A quarter turn of this ring locks a surgical tool to a robot arm by pushing three balls inward. Take Z from the tool's boss face, and angles from the locked lever.

It turns on a Ø27.6 barrel, between a shoulder at Z 5.2 and a rim at Z 29, and passes over a Ø19.95 neck below the shoulder. The Ø4 balls sit at Z 24, at 0°, 120° and 240°. Their centres must be at radius 12.05 when locked and 13.25 with the lever at 90°. Turning on to −15° must press them 0.15 further in, and the ring must not slip back under load.

A sprung Ø4 ball at Z 8.1, 120°, pushes outward with up to 28 N and should click at 0°, 20° and 90°. The lever has a Ø33 saddle from Z 6.2 to 24.5 and a Ø2.5 radial pin at Z 11, 0°. Hand force is 40 N at 38 mm radius. The ring is assembled over the loaded balls. Ten a year; washed often.

Balls press and slide on this ring, so it needs a hard surface that also stands washing: 420 stainless, turned, with the ramps milled soft and the ring hardened afterwards.

The bore is Ø27.8, 0.2 mm over the barrel, and the outside Ø33 to suit the saddle. Three eccentric ramps are cut into the bore from the rear. Where a ball is fully released, about 1.2 mm of wall remains. The last 15° moves the ball 0.15 mm over 3.6 mm of arc, a wedge of 2.4°. That is below the friction angle of steel on steel, so load on the balls can't turn the ring back.

For the clicks I drill three Ø2.6 holes, into which the ball sinks 0.42 mm. A tapered mouth, 0.8 mm wider in radius, pushes the balls home as the ring slides on. The narrower nose, Ø24 outside with a Ø20.4 bore, covers the neck and stops 0.3 mm short of the boss.

The model, in FreeCAD:

```python
"""Lock sleeve."""

import math
import FreeCAD as App
import Part
from FreeCAD import Vector

COUPLING_L, RIM_T = 31, 2
SPIGOT_D = 20
BARREL_D = 27.6
BARREL_Z = 5.2
SLEEVE_D, SLEEVE_FACE_Z, SLEEVE_EDGE_R = 33, 3.6, 1.2
SLEEVE_NOSE_D, SLEEVE_CORNER_R = 24, 0.6
SLEEVE_PLAY, END_PLAY, NOSE_PLAY = 0.2, 0.15, 0.3  # the sleeve floats, with more room toward the boss
BALL_D = 4
BALL_ANGLES = (0, 120, 240)
BALL_LIFT = 1.2
RAMP_L, RAMP_END_R = 7.5, 3
TAKE_UP, LEVER_RESERVE = 0.15, 15  # the ramps end as self-locking wedges of 2.4 deg: 40 N on the lever draws the rim onto the host with 500 N
CLICK_D = 2.6
DETENT_Z = 8.1
DETENT_ANGLE = 120
SECOND_CLICK = 20
MOUTH_W, MOUTH_L = 0.8, 1.4  # the sleeve's lead-in pushes the balls home as it goes on
LEVER_SWING = 90
STOP_HOLE_D = 2.55
STOP_Z = 11
RIM_Z = COUPLING_L - RIM_T
SLEEVE_BORE_R = (BARREL_D + SLEEVE_PLAY) / 2
SLEEVE_NOSE_BORE = SPIGOT_D + 2 * SLEEVE_PLAY
BALL_R = SLEEVE_BORE_R + TAKE_UP - BALL_D / 2
CLICK_ANGLES = [DETENT_ANGLE - turn for turn in (0, SECOND_CLICK, LEVER_SWING)]
Z_AXIS = Vector(0, 0, 1)


def polar(r, angle):
    return Vector(r * math.cos(math.radians(angle)), r * math.sin(math.radians(angle)), 0)


def rod(angle, z, d, length):
    """The room of a radial hole, from the coupling's axis outward."""
    return Part.makeCylinder(d / 2, length, Vector(0, 0, z), polar(1, angle))


def turned(outline):
    """A solid of revolution about Z, from (radius, z) points."""
    points = [Vector(r, 0, z) for r, z in outline]
    return Part.Face(Part.makePolygon(points + points[:1])).revolve(Vector(0, 0, 0), Z_AXIS, 360)


def ring_edges(part, radius):
    """The circular edges of a radius, from the lowest to the highest."""
    rings = [e for e in part.Edges if isinstance(e.Curve, Part.Circle) and abs(e.Curve.Radius - radius) < 1e-3]
    return sorted(rings, key=lambda e: e.BoundBox.Center.z)


def ramp_arc():
    """A ramp's eccentric arc, for a ball at angle 0: its centre and radius, and the angles at which it leaves the bore and ends."""
    ball = [polar(BALL_R + lift, -turn) for lift, turn in ((-TAKE_UP, -LEVER_RESERVE), (0, 0), (BALL_LIFT, LEVER_SWING))]
    path = Part.Circle(*ball)
    first, last = (math.degrees(math.atan2(p.y - path.Center.y, p.x - path.Center.x)) for p in (ball[0], ball[-1]))
    return path.Center, path.Radius + BALL_D / 2, first, last


front, rear, inner = NOSE_PLAY, RIM_Z - END_PLAY, BARREL_Z - END_PLAY
nose_r, (centre, radius, first, last) = SLEEVE_NOSE_BORE / 2, ramp_arc()

sleeve = turned([(nose_r, front), (SLEEVE_NOSE_D / 2, front), (SLEEVE_NOSE_D / 2, SLEEVE_FACE_Z), (SLEEVE_D / 2, SLEEVE_FACE_Z), (SLEEVE_D / 2, rear),
                 (SLEEVE_BORE_R + MOUTH_W, rear), (SLEEVE_BORE_R, rear - MOUTH_L), (SLEEVE_BORE_R, inner), (nose_r, inner)])
sleeve = sleeve.makeFillet(SLEEVE_EDGE_R, [ring_edges(sleeve, SLEEVE_D / 2)[0]])
sleeve = sleeve.makeFillet(SLEEVE_CORNER_R, [ring_edges(sleeve, SLEEVE_BORE_R)[0], ring_edges(sleeve, SLEEVE_NOSE_D / 2)[-1]])

# A sector under the eccentric arc, with a round end
start = first + LEVER_RESERVE
arc_start = centre + polar(radius, start)
arc_end = centre + polar(radius, last)
end_centre = centre + polar(radius - RAMP_END_R, last)
end_inner = centre + polar(radius - 2 * RAMP_END_R, last)
outline = Part.Wire([
    Part.LineSegment(centre, arc_start).toShape(),
    Part.Arc(arc_start, centre + polar(radius, (start + last) / 2), arc_end).toShape(),
    Part.Arc(arc_end, end_centre + polar(RAMP_END_R, last - 90), end_inner).toShape(),
    Part.LineSegment(end_inner, centre).toShape(),
])
ramp = Part.Face(outline).extrude(Vector(0, 0, RAMP_L)).translated(Vector(0, 0, rear - RAMP_L))
for angle in BALL_ANGLES:
    sleeve = sleeve.cut(ramp.rotated(Vector(0, 0, 0), Z_AXIS, angle))

for angle in CLICK_ANGLES:
    sleeve = sleeve.cut(rod(angle, DETENT_Z, CLICK_D, SLEEVE_D))
sleeve = sleeve.cut(rod(0, STOP_Z, STOP_HOLE_D, SLEEVE_D))

result = sleeve
Part.show(result)
```
